Pilots yank the battery lead off a racing drone dozens of times a day. The drone's half of that connector lies in an open bed; this part must keep it there against 50 N along its axis.

Coordinates run from the ground under the middle of the rotors, +y aft. The connector is 15.6 mm wide and 8.2 mm high. The middle of its back is at x 0, y -21.2, z 31.5, and it points 45° up and aft. Its upper face has a groove right across, 0.5 mm deep, from 2.5 to 4.5 mm ahead of the back. Beside the bed are flat lands at z 35.2 with pilot holes for 2.2 mm tapping screws at (±11.6, -17.2). The part is fitted straight down from above. The body's roof is at z 44 over y -19 and higher forward of it. The bed itself stops the connector moving backward. 2,000 a year.

A strap over the top that relied on friction would creep and let go, so the clamp locks into the connector's groove. Its key is 7.8 mm wide and 0.5 mm deep. The face that takes the pull stands square to the connector's axis: 50 N over 3.9 mm² is 13 MPa, easy for glass-filled nylon. The opposite flank is upright, because the clamp comes straight down and a flank square to the axis would foul the groove.

Round the key it is a small bridge, with 1.2 mm legs and a 1.5 mm roof that slopes with the connector. Ears 1.6 mm thick spread to the two screws, 28 mm over all.

It is moulded with the core rising between the legs, so the mould needs no slide. The front and back lean 3°, where the mould halves shut on each other. The top ends at z 41 at most, clear of the roof.

The model, in CadQuery:

```python
"""Plug clamp."""

import math
import cadquery as cq

M2_CLEAR = 2.4
SHUT_OFF = 3  # lean of the edges along which a mould's halves shut on each other
SMALL_BOSS_D = 4.8
PORTAL_Y = -16.9
PORTAL_TOP = 35.2
XT60_W = 15.6
XT60_H = 8.2
XT60_Y, XT60_Z, XT60_RISE, XT60_PLAY = -21.2, 31.5, 45, 0.1  # middle of its back; it points up and aft
CLAMP_T, CLAMP_ROOF, CLAMP_TOP, CLAMP_YS, CLAMP_EAR_T, CLAMP_EAR, CLAMP_SCREW = 1.2, 1.5, 41, (-24.8, -19), 1.6, (-22, -14.6), (11.6, -17.2)
KEY_AT, KEY_L, KEY_H = 2.5, 2, 0.5


def level(z):
    return cq.Workplane("XY", origin=(0, 0, z))


def polar(r, angle):
    return r * math.cos(math.radians(angle)), r * math.sin(math.radians(angle))


def slope(angle):
    return math.tan(math.radians(angle))


def drafted(width, length, at, z, height, angle, ends=None):
    """A block that stands on z and narrows upward, or with a negative height hangs from it and narrows downward. Its front and back may lean by an angle of their own."""
    return (
        level(z)
        .center(*at)
        .rect(width, length)
        .workplane(offset=height)
        .rect(width - 2 * abs(height) * slope(angle), length - 2 * abs(height) * slope(ends or angle))
        .loft(ruled=True)
    )


CLAMP_SCREWS = [(side * CLAMP_SCREW[0], CLAMP_SCREW[1]) for side in (1, -1)]
BED_W = XT60_W + 2 * XT60_PLAY


def by_plug(along, above=0):
    """y and z of a point that lies so far along the battery plug from its back, and so far above its axis."""
    (ay, az), (ny, nz) = polar(along, XT60_RISE), polar(above, XT60_RISE + 90)
    return XT60_Y + ay + ny, XT60_Z + az + nz


def across_plug(corners, half=20):
    """A prism across the aircraft, from corners as (along, above)."""
    return cq.Workplane("YZ").polyline([by_plug(*corner) for corner in corners]).close().extrude(half, both=True)


def clamp_block():
    block = drafted(BED_W + 2 * CLAMP_T + 0.2, CLAMP_YS[1] - CLAMP_YS[0], (0, sum(CLAMP_YS) / 2), PORTAL_TOP, CLAMP_TOP - PORTAL_TOP, 1, ends=SHUT_OFF)
    return block.intersect(across_plug([(-8, -8), (20, -8), (20, XT60_H / 2 + CLAMP_ROOF), (-8, XT60_H / 2 + CLAMP_ROOF)]))


def clamp_bridge():
    """The room that the battery plug takes under the clamp."""
    room = across_plug([(-8, -12), (20, -12), (20, XT60_H / 2), (-8, XT60_H / 2)])
    return room.intersect(drafted(BED_W + 0.2, 30, (0, PORTAL_Y), PORTAL_TOP - 1, 8, 0.7))


top, root = XT60_H / 2, KEY_AT + 0.05
ears = (
    level(PORTAL_TOP)
    .center(0, sum(CLAMP_EAR) / 2)
    .rect(2 * CLAMP_SCREW[0] + SMALL_BOSS_D, CLAMP_EAR[1] - CLAMP_EAR[0])
    .extrude(CLAMP_EAR_T)
    .edges("|Z")
    .fillet(2)
    .cut(level(PORTAL_TOP).pushPoints(CLAMP_SCREWS).circle(M2_CLEAR / 2).extrude(CLAMP_EAR_T))
)
# key that takes the pull; its aft flank is upright, so that it drops into the groove
key = across_plug([(root, top - KEY_H), (root + KEY_L - KEY_H - 0.1, top - KEY_H), (root + KEY_L - 0.1, top), (root, top)], XT60_W / 4)

result = clamp_block().union(ears).cut(clamp_bridge()).union(key)
```
